- Carries a satellite receiver with compass above a drone. Receiver, seat and rod together weigh less than 50 g.
- Lower end: a bore of 4.1 mm, 12 mm deep, with an M3 set screw 6 mm above its bottom. Its mouth is 28 mm above the plate.
- Upper end: a bore of 4.1 mm, 7 mm deep, with an M3 set screw 3 mm from its closed end. The two mouths are 119 mm apart, and the receiver's top is 26 mm above the upper one.
- Both set screws point the same way, and the rod alone keeps the compass in line with the frame.
- In a roll-over the rod must bend before the plate under it breaks, at an estimated 4.8 N m.
- It must not disturb the compass, and it lives outdoors.
- 2,000 a year.

The rod is meant to be the weak link, so it should bend and not snap. That rules out carbon, and the compass rules out steel. I use 4 mm bar in 6061-T6, sawn to 138 mm and anodised black.

With a yield of 276 MPa it bends fully at 276 x 4³ / 6 = 2.9 N m, at the mouth of the lower bore. A push on the receiver's top has a lever of 145 mm there and 173 mm at the plate, which then takes 2.9 x 173 / 145 = 3.5 N m, still below its 4.8 N m. A 5 mm rod would hold 5.8 N m, put 6.9 N m on the plate and break it first.

Each end has a flat 9 mm long, cut 1.6 mm from the axis, for its set screw. Both are milled in one set-up and lie in one plane, which keeps the compass in line. The lower flat ends inside its 12 mm bore, so the rod has its full section where the bending is greatest.

The model, in CadQuery:

```python
"""Mast rod. Aluminium: in a roll-over it bends at 2.9 N m, which puts 3.5 on the plate's tab; that breaks at 4.8."""

import cadquery as cq

MAST_D = 4
MAST_L = 138
MAST_FLAT, MAST_FLAT_L = 1.6, 9  # a flat under each set screw clocks the compass

flats = (
    cq.Workplane("XY")
    .pushPoints([(MAST_FLAT + MAST_D / 2, 0, 0), (MAST_FLAT + MAST_D / 2, 0, MAST_L)])
    .box(MAST_D, MAST_D, 2 * MAST_FLAT_L)
)

result = cq.Workplane("XY").circle(MAST_D / 2).extrude(MAST_L).cut(flats)
```
